- Right side wall of a step feeder; it also carries half the hopper.
- Datum D: on the inner face, 120 mm above the base. y runs rearward, z up; n and u are the same axes turned 25°, so n climbs rearward.
- The base ends at y 18; behind it there is room down to the bench, at z −135.
- The housing's rear wall, 2 mm sheet, has its outer face at y 0 below D and at n 0 above. The cheek passes through its opening, which ends at u 175 and leaves 0.5 mm beside the outer face.
- Three crossbars end on the inner face, M3 threads at n/u −3/25, −3/75; −30/−60, −30/−20; 88/−60, 88/−72.
- A fixed step, 4.2 mm screws: 44/14, 44/−18.
- Hopper flange outside, M4: 62/90, 62/160. Hopper underside: u −53.
- Rear guard outside, M3 screws: y 136, z −80 and −35.
- Base screws, M4 from below: y −78 and −38, 12.5 mm inboard.
- A vibrating trough crosses up to y −47, z 69 to 81.
- A lift-off roof rests at z 197, slotted from y −28.4 to −11.6; it turns down at n 140 to u 43.
- Pushers slide 0.25 mm from the inner face.
- Load: 100 N down at y 240.
- 120 a year.

The inner face guides moving pushers, so nothing may stand out from it. A 3 mm sheet of aluminium 5052, laser cut with one folded foot and anodised, gives a flat wall and exact hole positions.

The hopper's M4 screws are countersunk from inside, 2.25 mm deep, which 3 mm sheet just holds. The crossbars' M3 screws are countersunk from outside.

The foot turns inward and takes two clinch nuts. It ends at y 17, so 100 N at y 240 tips the cheek with 22,300 N mm. The front screw then holds 22,300 × 95 / (95² + 55²) = 176 N. With 12.5 mm of lever and about 27 mm of foot working, the sheet sees some 54 MPa.

A notch from z 65 to 84 lets the trough's floor and rear lip cross with at least 3 mm to spare at rest. A 16 mm tab on the top edge locates the roof without screws.

The part in CadQuery (millimetres):

```python
"""Step cheek right. x runs outward, y rearward, z up; datum D lies at x 80.5, y 828, z 135."""

import math
import cadquery as cq

BASE_T, BASE_L, HALF = 15, 846, 180
EDGE_BREAK, FOOT_TOP = 0.3, BASE_T + 10  # cut edges that a hand meets are broken; those below FOOT_TOP, at the foot and just above the bench, are out of its reach
LEAN = 25  # of the rear wall, and so of the axes n and u
REAR_Y = 834
KNEE_Z = 135
WALL_Y = REAR_Y - 6
RIB_X = 68
WEIGHT_Y = 735
HOPPER_T = 1
HOPPER_RIM = 331
HOPPER_FLOOR = -52
STEP_HALF = 80.5
STEP_T = 28
CHEEK_T = 3
MOUTH_TOP = 175
GUARD_Y = 978
BAR_T = 8
DROP_T = 6
BAFFLE_N, BAFFLE_U, BAFFLE_Z, BAFFLE_TAB = 140, 43, HOPPER_RIM + 1, (800, 816)  # the lift-off roof: n where it turns down, u of its lower edge, z of its underside, and the tab's ends in y
NECK_HALF, NECK_N = STEP_HALF + CHEEK_T, 3 * STEP_T
CHUTE_Y = (244, 781)
CHUTE_Z = 204
CHUTE_LIP = 12
CLEAR = {1.6: 1.8, 2: 2.4, 3: 3.4, 4: 4.5, 5: 5.5, 6: 6.6, 8: 9}
CLINCH = {3: (4.2, 6.3, 1.5), 4: (5.4, 7.9, 2)}  # self-clinching nuts: hole, body, height


def sin(angle):
    return math.sin(math.radians(angle))


def cos(angle):
    return math.cos(math.radians(angle))


def on_wall(n, u):
    """y and z of a point in the rear wall's frame."""
    return WALL_Y + n * cos(LEAN) - u * sin(LEAN), KNEE_Z + n * sin(LEAN) + u * cos(LEAN)


def at_rim(n):
    return (HOPPER_RIM - KNEE_Z - n * sin(LEAN)) / cos(LEAN)


def top(n):
    return on_wall(n, at_rim(n) + (BAFFLE_Z - HOPPER_RIM) / cos(LEAN))


CHEEK_FEET = [(RIB_X, 750), (RIB_X, 790)]
DROP_HOLES, SLIDE_BAR_HOLES = [(-DROP_T / 2, 25), (-DROP_T / 2, 75)], [(-30, -60), (-30, -20)]
STEP_HOLES, NECK_HOLES, GUARD_HOLES = [(44, 14), (44, -18)], [(62, 90), (62, 160)], [(GUARD_Y - 14, 55), (GUARD_Y - 14, 100)]
SILL_HOLES = [(NECK_N + BAR_T / 2, HOPPER_FLOOR - u) for u in (8, 20)]

toe, heel, fold, under, tab = WEIGHT_Y, BASE_L - 1, BASE_T + 2 * CHEEK_T, HOPPER_FLOOR - HOPPER_T, BAFFLE_Z + 6
tail = (GUARD_Y - on_wall(0, under)[0]) / cos(LEAN)

# y and z of the cheek's corners; a third number rounds that corner
corners = [
    (toe, fold),
    (heel + 10, fold),
    (heel + 10, 2, 3),
    (GUARD_Y - 2, 2, 3),
    on_wall(tail - 2, under),
    on_wall(NECK_N - 1, under),
    (*on_wall(NECK_N - 1, BAFFLE_U), 6),
    (*on_wall(BAFFLE_N, BAFFLE_U), 3),
    (*top(BAFFLE_N), 3),
    (BAFFLE_TAB[1], BAFFLE_Z),
    (BAFFLE_TAB[1], tab, 3),
    (BAFFLE_TAB[0], tab, 3),
    (BAFFLE_TAB[0], BAFFLE_Z),
    (*top(1), 3),
    on_wall(1, MOUTH_TOP - 8),
    (toe, 270, 10),
]
cheek = (
    cq.Workplane("YZ", origin=(STEP_HALF, 0, 0))
    .polyline([corner[:2] for corner in corners])
    .close()
    .extrude(CHEEK_T)
)
for y, z, radius in [corner for corner in corners if len(corner) > 2]:
    middle = (STEP_HALF + CHEEK_T / 2, y, z)
    cheek = cheek.edges("|X").edges(cq.selectors.NearestToPointSelector(middle)).fillet(radius)

# the chute is wider than the steps
chute = (
    cq.Workplane("XY")
    .box(2 * HALF, CHUTE_Y[1] + 3 - toe, CHUTE_LIP + 7, centered=(True, False, False))
    .translate((0, toe, CHUTE_Z - 4))
)
cheek = cheek.cut(chute)

# the foot, folded inward with an inner radius of CHEEK_T
foot = (
    cq.Workplane("XZ", origin=(0, heel, 0))
    .moveTo(RIB_X - 9, BASE_T)
    .lineTo(NECK_HALF - 2 * CHEEK_T, BASE_T)
    .tangentArcPoint((NECK_HALF, fold), relative=False)
    .lineTo(NECK_HALF, fold + 2)
    .lineTo(STEP_HALF, fold + 2)
    .lineTo(STEP_HALF, fold)
    .tangentArcPoint((STEP_HALF - CHEEK_T, BASE_T + CHEEK_T), relative=False)
    .lineTo(RIB_X - 9, BASE_T + CHEEK_T)
    .close()
    .extrude(heel - toe)
)
cheek = cheek.union(foot)

foot_top = cq.Workplane("XY", origin=(0, 0, BASE_T + CHEEK_T))
outside = cq.Workplane("YZ", origin=(NECK_HALF, 0, 0))
inside = cq.Workplane("ZY", origin=(STEP_HALF, 0, 0))  # local x is z, local y is y

cheek = (
    cheek.copyWorkplane(foot_top)
    .pushPoints(CHEEK_FEET)
    .hole(CLINCH[4][0], CHEEK_T)
    .copyWorkplane(outside)
    .pushPoints([on_wall(*hole) for hole in STEP_HOLES])
    .hole(CLEAR[4], CHEEK_T)
    .copyWorkplane(outside)
    .pushPoints([on_wall(*hole) for hole in DROP_HOLES + SLIDE_BAR_HOLES + SILL_HOLES])
    .cskHole(CLEAR[3], 6.7, 90, CHEEK_T)
    .copyWorkplane(inside)
    .pushPoints([on_wall(*hole)[::-1] for hole in NECK_HOLES])
    .cskHole(CLEAR[4], 9, 90, CHEEK_T)
    .copyWorkplane(outside)
    .pushPoints(GUARD_HOLES)
    .hole(3, CHEEK_T)
)

# A sheet too large for the tumbler has its cut edges brushed, on both faces
result = (
    cheek.edges("%LINE")
    .filter(lambda edge: edge.Length() > 4 * CHEEK_T and edge.Center().z > FOOT_TOP)
    .chamfer(EDGE_BREAK)
)
```
